- Three of these hold the end plate of a motor's holding brake away from the magnet's pole face: 18,000 a year.
- Between the two faces lie an armature and a friction disc, each 6 mm thick. With the brake on, 0.2 mm must remain, within 0.06 mm for all three lengths together.
- An M5 screw passes through each spacer and clamps it.
- The armature slides along the spacers in notches 8.2 mm wide and must move freely.
- It also leans on them: half of the 22 N m brake torque, shared by three spacers 49.5 mm from the axis.
- Dry, with some friction dust.

Length is the one size that matters: 6 + 6 + 0.2 = 12.2 mm. The spacer is turned from bar, parted off and then faced to length, because a parted end is not true enough to set a 0.2 mm gap.

The outside is 7.96 mm, which leaves the armature 0.24 mm in its notch. The side load is small: 11 N m/(3 × 0.0495 m) = 74 N on each. The 5.2 mm bore keeps the spacer close to its M5 screw, so it cannot wander and jam the armature.

Both outer edges have a 0.3 mm chamfer. It keeps the outer burr off the clamped faces, where it would add to the gap. The bore's two edges have a 0.2 mm chamfer for the same reason: left sharp, they could carry a burr that stands on the pole face, and 0.06 mm of burr would use up the gap's whole tolerance. Between the chamfers a flat ring (7.96 - 5.2)/2 - 0.3 - 0.2 = 0.88 mm wide is left to take the clamp.

At 18,000 a year, free-cutting 11SMnPb30 keeps the lathe time short, and plain steel is strong enough.

CAD program (CadQuery, mm):

```python
"""Brake spacer."""

import cadquery as cq

AIR_GAP = 0.2
ARMATURE_T = 6
DISC_T = 6
SPACER_D = 8
SPACER_L = AIR_GAP + ARMATURE_T + DISC_T  # it stands on the pole face; three ground or faced lengths give the gap within 0.06

SPACER_OD, SPACER_BORE, SPACER_BREAK = SPACER_D - 0.04, 5.2, 0.3
BORE_BREAK = 0.2  # keeps the bore's burr off the pole face

result = (
    cq.Workplane("XY")
    .circle(SPACER_OD / 2)
    .extrude(SPACER_L)
    .edges("%CIRCLE")
    .chamfer(SPACER_BREAK)
    .cut(cq.Workplane("XY").circle(SPACER_BORE / 2).extrude(SPACER_L))
    .edges(cq.selectors.RadiusNthSelector(0))
    .chamfer(BORE_BREAK)
)
```
